- Keeps the outer ring of a motor's front bearing in its bracket when the shaft is pushed rearward with 490 N.
- Datum: the bearing's rear face and axis. The ring is 62 mm outside. The inner ring, about 40 mm across, turns with the shaft.
- The bracket's boss ends 1.8 mm ahead of that face.
- Three M5 screws arrive through the bracket from the front, on a 70 mm circle, one at the top. Their tips reach 4 mm behind the datum.
- The rotor's end is 6.5 mm behind the datum, with strong magnets from 35 to 39 mm radius. Balance putty stands 1.5 mm proud of it, from 19.5 to 26.5 mm radius.
- Coil ends begin at 41.1 mm radius.
- It is fitted by hand, in the open, before the rotor goes in.
- 20,000 a year, in a dry space at up to about 95 °C.

The screws come from the front, so this piece has to be their nut. It is 5 mm steel plate, which gives M5 a full diameter of thread. At 20,000 a year I blank it, then turn one recess, drill and tap it, and zinc plate it.

The recess is 62.1 mm across and 1.5 mm deep. It centres the plate on the bearing's ring, so the assembler only has to turn it until its holes meet the screws. Its front face then stays 0.3 mm clear of the bracket's boss, and the screws clamp the ring and nothing else. Thrust adds only 490 / 3 = 163 N to each.

The 44 mm bore clears the turning inner ring. The body is 68 mm across, inside the magnets' radius, so only three ears of 5 mm radius face the magnets, 3 mm away, with the screws' tips at 2.5 mm. The balance putty turns 1.5 mm behind the plate. The ears end 40 mm from the axis, 1.1 mm short of the coil ends.

The part in CadQuery (millimetres):

```python
"""Bearing retainer. z = 0 is its rear face, 3.5 behind the datum; z points forward, y up."""

import math
import cadquery as cq

FRONT_BEARING = (30, 62, 16)
RETAINER_PCD = 70
RETAINER_D, RETAINER_BORE, RETAINER_T, RETAINER_EAR_R = 68, 44, 5, 5  # only its three ears face the magnets, 3 away
RETAINER_PILOT_D, RETAINER_PILOT_L = FRONT_BEARING[1] + 0.1, 1.5  # it centres on the outer ring


def polar(radius, degrees):
    return radius * math.cos(math.radians(degrees)), radius * math.sin(math.radians(degrees))


def circle_of(diameter, count, start):
    return [polar(diameter / 2, start + 360 * k / count) for k in range(count)]


RETAINER_SCREWS = circle_of(RETAINER_PCD, 3, 90)


def half_section(*corners):
    """An outline of (radius, z), to revolve about z."""
    return cq.Workplane("XZ").polyline(corners).close()


def is_ear_root(edge):
    x, y, _ = edge.Center().toTuple()
    on_rim = abs(math.hypot(x, y) - RETAINER_D / 2) < 0.01
    return on_rim and min(math.dist((x, y), at) for at in RETAINER_SCREWS) < RETAINER_EAR_R + 0.01


pilot, floor = RETAINER_PILOT_D / 2, RETAINER_T - RETAINER_PILOT_L
ears = cq.Workplane("XY").pushPoints(RETAINER_SCREWS).circle(RETAINER_EAR_R).extrude(RETAINER_T)
recess = half_section(
    (0, floor), (pilot, floor), (pilot, RETAINER_T - 0.3), (pilot + 0.3, RETAINER_T), (0, RETAINER_T)
).revolve(360, (0, 0, 0), (0, 1, 0))

retainer = (
    cq.Workplane("XY")
    .circle(RETAINER_D / 2)
    .extrude(RETAINER_T)
    .union(ears)
    .edges("|Z")
    .filter(is_ear_root)
    .fillet(RETAINER_EAR_R)
    .faces(">Z")
    .workplane(origin=(0, 0, 0))
    .hole(RETAINER_BORE)
    .cut(recess)
    .faces(">Z")
    .workplane(origin=(0, 0, 0))
    .pushPoints(RETAINER_SCREWS)
    .hole(5)
)

result = retainer
```
